Three of these idlers link the sun and the fixed ring in a small robot gearbox, so 9,000 are needed a year. Each turns 10.2 mm from the main axis on a needle cage of 4 x 7 x 7 mm, between hardened washers 8 mm across and 7.2 mm apart. The sun has 12 teeth, module 0.4, 20°, shift 0.5 and a tip of 5.9 mm; the ring has 84 teeth, shift 3.14, a tip of 34.9 mm and a root of 36.6 mm. At peak each mesh carries about 180 N and the bore 360 N, at up to 950 rpm on the pin; the gearbox runs in grease and allows very little backlash.

The centre distance decides the teeth. With the 12-tooth sun, 36 teeth would mesh at 9.6 mm unshifted; 37 bring it to 9.8 mm, and the profile shifts, 0.63 on this gear, make up the rest to 10.2 mm. As 37 shares no factor with 12 or 84, every tooth meets every other and wear spreads.

The needles run straight on the bore, so it must be as hard as a bearing race: 16MnCr5, turned, hobbed and carburised, then ground to 7.004 mm. The case is kept shallow, about 0.15 mm, so that such small teeth keep a tough core.

The gear is 7 mm wide, which leaves 0.1 mm to each washer. Its tip circle is 16 mm, 0.1 mm clear of the sun's and the ring's roots. The teeth are thinned by 0.012 mm, this gear's share of the running clearance.

The part in CadQuery (millimetres):

```python
"""Planet."""

from math import acos, cos, degrees, pi, radians, sin, tan
import cadquery as cq

EDGE = 0.2  # broken edges
MODULE, PRESSURE_ANGLE, THINNING = 0.4, 20, 0.012
NEEDLE_PLAY = 0.008  # needles are graded to the bore, within 0.003: they add 3 arcmin of backlash to the teeth's 11
PLANET_TEETH = 37
PLANET_SHIFT = 0.63
PLANET_TIP_D = 16
PLANET_ROOT_D = MODULE * (PLANET_TEETH - 2.5 + 2 * PLANET_SHIFT)
PLANET_W = 7
CAGE_D = 7
PLANET_BORE = CAGE_D + NEEDLE_PLAY / 2  # H5


def polar(r, angle):
    return r * cos(radians(angle)), r * sin(radians(angle))


def half_tooth(teeth, shift, thinning, r):
    """Half the angle that an involute tooth covers at radius r; under the base circle its flank is radial."""
    pressure = radians(PRESSURE_ANGLE)
    roll = acos(min(1, MODULE * teeth / 2 * cos(pressure) / r))
    thickness = MODULE * (pi / 2 + 2 * shift * tan(pressure)) - thinning
    return degrees(thickness / (MODULE * teeth) + tan(pressure) - pressure - tan(roll) + roll)


def flank(teeth, shift, thinning, root_d, tip_d):
    """(radius, half angle) at five places from root to tip."""
    radii = [(root_d + (tip_d - root_d) * k / 4) / 2 for k in range(5)]
    return [(r, half_tooth(teeth, shift, thinning, r)) for r in radii]


def gear_outline(teeth, side):
    """A spur gear with a tooth on +x."""
    pitch, (root, at_root), (tip, at_tip) = 360 / teeth, side[0], side[-1]
    outline = cq.Workplane("XY").moveTo(*polar(root, -at_root))
    for k in range(teeth):
        middle = pitch * k
        outline = (
            outline
            .spline([polar(r, middle - half) for r, half in side[1:]], includeCurrent=True)
            .threePointArc(polar(tip, middle), polar(tip, middle + at_tip))
            .spline([polar(r, middle + half) for r, half in side[-2::-1]], includeCurrent=True)
            .threePointArc(polar(root, middle + pitch / 2), polar(root, middle + pitch - at_root))
        )
    return outline.close()


PLANET_FLANK = flank(PLANET_TEETH, PLANET_SHIFT, THINNING, PLANET_ROOT_D, PLANET_TIP_D)

# The bore is the needles' raceway
planet = (
    cq.Workplane("XY")
    .circle(PLANET_TIP_D / 2)
    .circle(PLANET_BORE / 2)
    .extrude(PLANET_W)
    .faces("|Z")
    .edges()
    .chamfer(EDGE)
    .intersect(gear_outline(PLANET_TEETH, PLANET_FLANK).extrude(PLANET_W))
)

result = planet
```
